- Holds a touch screen in the front cover of a kitchen machine, from behind.
- The screen drops into a 105 x 66 cut-out from the front. Its 113 x 74 bezel lies on the outside of the cover's 2.5 mm plastic wall.
- Behind the bezel the screen's body is 104.4 x 64.8 and 23 deep.
- Its back has two M4 threads, 9 deep, 30 mm left and right of its centre.
- The load is a finger's push and the screws' pull. The wall must not be drilled.
- Dry side of the cover, warm air.
- 1,200 a year.

The screen has threads only in its back, and the wall can't take screws. A bridge that pushes on the wall and pulls on the screen answers both. It is a U of 1.5 mm galvanised sheet, laser-cut and bent twice. On the dry side the zinc needs no paint.

The U is 113 wide outside and 28 high. Its legs stand 2.5 mm outside the cut-out's edge, so they land on sound wall, and they clear the screen's body by 2.8 mm a side.

Inside, the legs are 21 long: 23 less the wall's 2.5, and 0.5 more. Legs of 20.5 would meet the wall just as the web meets the screen's back, and the screws couldn't bow the web. Then nothing would press the bezel on, even at true size, and a wall 0.1 mm thin would leave the bezel 0.1 mm loose. The extra 0.5 mm is a gap behind the screen, and the screws bow the web to close it. It takes about 22 N a screw to bring its middle onto the screen's back, so the bezel is held with 44 N or more.

Two 4.5 mm holes take M4 x 8 screws, which have 6 mm in the threads before the web bows and up to 6.5 mm after.

The model, in build123d:

```python
"""Screen clamp. Draws the touch screen's bezel onto the cover. The origin is the screen's centre on the wall's outer face; z points to the operator, y up the screen"""

import math
from build123d import *

WALL = 2.5
SCREEN_CUT = (105, 66)


def level(z):
    return Plane.XY.offset(z)


def facing(y):
    """Square to the screen at y, looking down it: sketches run in x and z."""
    return Plane.XZ.offset(-y)


def outline(points, plane=Plane.XY, inset=0):
    """A face through corners (u, v) or (u, v, radius), with its edges moved in by inset."""
    if sum(a[0] * b[1] - b[0] * a[1] for a, b in zip(points, [*points[1:], points[0]])) < 0:
        points = points[::-1]
    corners, edges = [], []
    for before, here, after in zip([points[-1], *points], points, [*points[1:], points[0]]):
        p = Vector(*here[:2])
        a, b = (p - Vector(*before[:2])).normalized(), (Vector(*after[:2]) - p).normalized()
        turn = math.atan2(a.cross(b).Z, a.dot(b))
        left = Vector(-a.Y - b.Y, a.X + b.X).normalized()
        p += left * (inset / math.cos(turn / 2))
        r = max(here[2] - math.copysign(1, turn) * inset, 0.3) if len(here) > 2 and here[2] else 0
        run = r * abs(math.tan(turn / 2))
        corners.append((p - a * run, p + left * math.copysign(r / math.cos(turn / 2) - r, turn), p + b * run, r))
    for (start, middle, end, r), following in zip(corners, [*corners[1:], corners[0]]):
        if r:
            edges.append(Edge.make_three_point_arc(start, middle, end))
        if (following[0] - end).length > 1e-6:
            edges.append(Edge.make_line(end, following[0]))
    return plane * Face(Wire(edges))


def circles(plane, places, d):
    return [plane * Pos(*at) * Face(Wire.make_circle(d / 2)) for at in places]


def strip(path, t, r, plane):
    """The edge of a bent sheet: path is one face, the thickness t lies on its left, r is the inside radius."""
    near, far = [], []
    for k, here in enumerate(path):
        a = (Vector(*here) - Vector(*path[k - 1])).normalized() if k else None
        b = (Vector(*path[k + 1]) - Vector(*here)).normalized() if k < len(path) - 1 else a
        a = b if a is None else a
        turn = math.atan2(a.cross(b).Z, a.dot(b))
        across = Vector(*here) + Vector(-a.Y - b.Y, a.X + b.X).normalized() * (t / math.cos(turn / 2))
        radii = (0, 0) if abs(turn) < 1e-9 else (r + t, r) if turn > 0 else (r, r + t)
        near.append((*here, radii[0]))
        far.append((across.X, across.Y, radii[1]))
    return outline(near + far[::-1], plane)


SCREEN_DEPTH, CLAMP_T, SCREEN_SCREWS = 23, 1.5, [(-30, 0), (30, 0)]
CLAMP_BOW = 0.5  # gap behind the screen: the screws bow the web to close it, and so load the bezel

back, half = -SCREEN_DEPTH - CLAMP_BOW - CLAMP_T, SCREEN_CUT[0] / 2 + 4
with BuildPart() as p:
    extrude(strip([(-half, -WALL), (-half, back), (half, back), (half, -WALL)], CLAMP_T, CLAMP_T, facing(14)), 28)
    extrude(circles(level(back), SCREEN_SCREWS, 4.5), CLAMP_T, mode=Mode.SUBTRACT)

result = p.part
```
